Corner post of a drawer trolley, front left; the same part, turned half round, stands at the rear right. 6,000 a year.

Datum: outer corner; x inward, y along the side, heights from the floor.
- Bottom at 150; roof underside at 868. Sill tops at 220 in front and 218.8 at the side, their walls 1 mm inside the corner's faces.
- Side panel, 1 mm: lap at x = 1 to 2, y = 49.5 to 65.5; main face at x = 27 to 28 beyond that.
- Six drawer slides against x = 41.6, each with a 4 mm rivet at y = 66, heights 250, 420, 590, 660, 730, 800; up to 275 N down on one.
- Lock barrel 19 mm, flats 16 mm apart facing front and back, at y = 32, height 828; its 22 mm nut is tightened from inside.
- A 6 mm lever at y = 41 swings between heights 846 and 860 and is pushed in sideways from the drawer side.
- Plastic guard: 3.5 mm screws from inside at y = 40, heights 284, 526, 768; it grows 1 mm.
- Powder coated.

Slides on one face and a lock in the other call for a U with the side panel closing its back. The outer leg is 66 mm deep and has six 6 mm holes for plug welds to the panel's lap. The inner leg runs on to 94 mm and ends in a 16 mm foot for spot welds on the panel's main face. The result is a closed box from 1 mm DC01. A 275 N rivet load bears on it with 275 / (4 × 1) = 69 MPa.

A brake's punch can't enter a U this deep and 41.4 mm wide, so the strip is punched flat and roll-formed.

Below 220 mm the inner leg is cut away, so it stands on the sill. The lock hole is 0.4 mm oversize for coat and play. Opposite it, a 33 mm square window admits the nut and its socket, and a 7.5 mm slot, open at the top, takes the lever. The guard's screws pass through upright 7 × 4.2 mm slots, reached through 10 mm holes. Three 6 mm spare holes complete the inner leg.

The part in FreeCAD (millimetres):

```python
"""Lock post. About its outer corner. Both legs are welded to the side panel, which closes it to a box.
It takes the lock at the front left; at the rear right, its holes for lock and lever are to spare."""

import math

import FreeCAD as App
import Part
from FreeCAD import Vector

BODY_X, BODY_Y = 330, 226  # half width and half depth over the posts
BASE_Z, SILL_Z, ROOF_Z = 150, 220, 869
SHEET = 1
LAP = 16  # flanges for spot and plug welds
PLUG_HOLE = 6
PLUG_IN = 9.5
PLUG_Z = range(250, 841, 118)
COAT, RIVET_HOLE = 0.2, 4.3  # what the powder takes off a hole, and a 4 mm rivet's hole before coating
POST_D, CARRIER_D = 66, 94  # the post's outer leg, and the inner leg that carries the slides
PANEL_X = 303  # face of the recessed side panel
BOSS_Y = 40
BOSS_Z = (284, 526, 768)
BOSS_SLOT = (7, 4.2)
ACCESS_D = 10
SPARE_Y, SPARE_Z = 12, (245, 412, 790)  # spare holes in the posts' inner legs
PITCHES = [70, 70, 70, 70, 170, 170]
STACK_TOP, FACE_Y = 849, -206
TRAY_W = 551
BOTTOMS = [STACK_TOP - sum(PITCHES[: i + 1]) for i in range(len(PITCHES))]
SLIDE_DEEP = 12.7
SLIDE_CX = (35, 355)
SLIDE_BACK, SLIDE_Z = 11, 21  # on the drawer: behind its face and above its foot
SLIDE_PLAY = 0.2  # each side, for coat and tolerance; the rivets draw the thin walls in to the slide
INNER_X = TRAY_W / 2 + SLIDE_DEEP + 2 * SLIDE_PLAY
POST_W = BODY_X - INNER_X
LOCK_Y = -194
LOCK_Z = 828
LOCK_D = 19
LOCK_FLAT = 16
LEVER_OFFSET = 9
ROD_D = 6
LEVER_Y = LOCK_Y + LEVER_OFFSET


def block(x, y, z):
    """A box between pairs of coordinates."""
    size = [abs(b - a) for a, b in (x, y, z)]
    return Part.makeBox(*size, Vector(min(x), min(y), min(z)))


def drill(x, y, z, diameter):
    """A round hole through the sheet that starts at x."""
    return Part.makeCylinder(diameter / 2, SHEET, Vector(x, y, z), Vector(1, 0, 0))


def slot(y, z, length, width, straight):
    """An upright hole through the outer leg, with straight sides and round ends."""
    r, s, e = width / 2, straight / 2, length / 2
    a, b = Vector(0, y - r, z - s), Vector(0, y - r, z + s)
    c, d = Vector(0, y + r, z + s), Vector(0, y + r, z - s)
    sides = [
        Part.LineSegment(a, b),
        Part.Arc(b, Vector(0, y, z + e), c),
        Part.LineSegment(c, d),
        Part.Arc(d, Vector(0, y, z - e), a),
    ]
    wire = Part.Wire([side.toShape() for side in sides])
    return Part.Face(wire).extrude(Vector(SHEET, 0, 0))


m, top = SHEET / 2, ROOF_Z - 2 * SHEET
lock_at, face, foot = (BODY_Y + LOCK_Y, LOCK_Z), BODY_Y + FACE_Y, BODY_X - PANEL_X + SHEET + m

# corners of the bent sheet, outside and inside the bends
outside = [(0, 0), (POST_W, 0), (POST_W, CARRIER_D + m), (foot - m, CARRIER_D - m)]
inside = [(SHEET, SHEET), (POST_W - SHEET, SHEET), (POST_W - SHEET, CARRIER_D - m), (foot + m, CARRIER_D + m)]
outline = [
    (0, POST_D), *outside[:3], inside[3], (foot + m, CARRIER_D + LAP),
    (foot - m, CARRIER_D + LAP), outside[3], *inside[2::-1], (SHEET, POST_D),
]
points = [Vector(x, y, BASE_Z) for x, y in outline]
post = Part.Face(Part.makePolygon(points + points[:1])).extrude(Vector(0, 0, top - BASE_Z))
for radius, corners in ((2 * SHEET, outside), (SHEET, inside)):
    middles = [Vector(x, y, (BASE_Z + top) / 2) for x, y in corners]
    bends = [
        min(post.Edges, key=lambda edge: edge.CenterOfMass.distanceToPoint(middle))
        for middle in middles
    ]
    post = post.makeFillet(radius, bends)

for x, y in ((POST_W - 4 * SHEET, 0), (foot - SHEET, POST_D)):
    post = post.cut(block((x, POST_W), (y, BODY_Y), (BASE_Z, SILL_Z)))  # the inner leg stands on the sill

slot_l, slot_w = BOSS_SLOT
outer_holes = [slot(BOSS_Y, z, slot_l, slot_w, slot_l - slot_w) for z in BOSS_Z]  # slots, as the bumper grows with warmth
outer_holes += [drill(0, POST_D - PLUG_IN, z, PLUG_HOLE) for z in PLUG_Z]

lock_d, lock_flat = LOCK_D + 0.2 + COAT, LOCK_FLAT + 0.2 + COAT
lock_hole = slot(*lock_at, lock_d, lock_flat, math.sqrt(lock_d**2 - lock_flat**2))
post = post.cut(outer_holes + [lock_hole])

inner = POST_W - SHEET
inner_holes = [drill(inner, BOSS_Y, z, ACCESS_D) for z in BOSS_Z]
inner_holes += [drill(inner, SPARE_Y, z, 6) for z in SPARE_Z]
inner_holes += [drill(inner, face + SLIDE_BACK + SLIDE_CX[0], z + SLIDE_Z, RIVET_HOLE) for z in BOTTOMS]

# way in for the lock's nut and its socket, and a slot that guides the rod's lever
lock_window = block((inner, POST_W), *[(c - 33 / 2, c + 33 / 2) for c in lock_at])
lever_y, lever_w = BODY_Y + LEVER_Y, ROD_D + 1.5
lever_slot = block((inner, POST_W), (lever_y - lever_w / 2, lever_y + lever_w / 2), (LOCK_Z, top))
post = post.cut(inner_holes).cut(lock_window).cut(lever_slot)

result = post.removeSplitter()
Part.show(result)
```
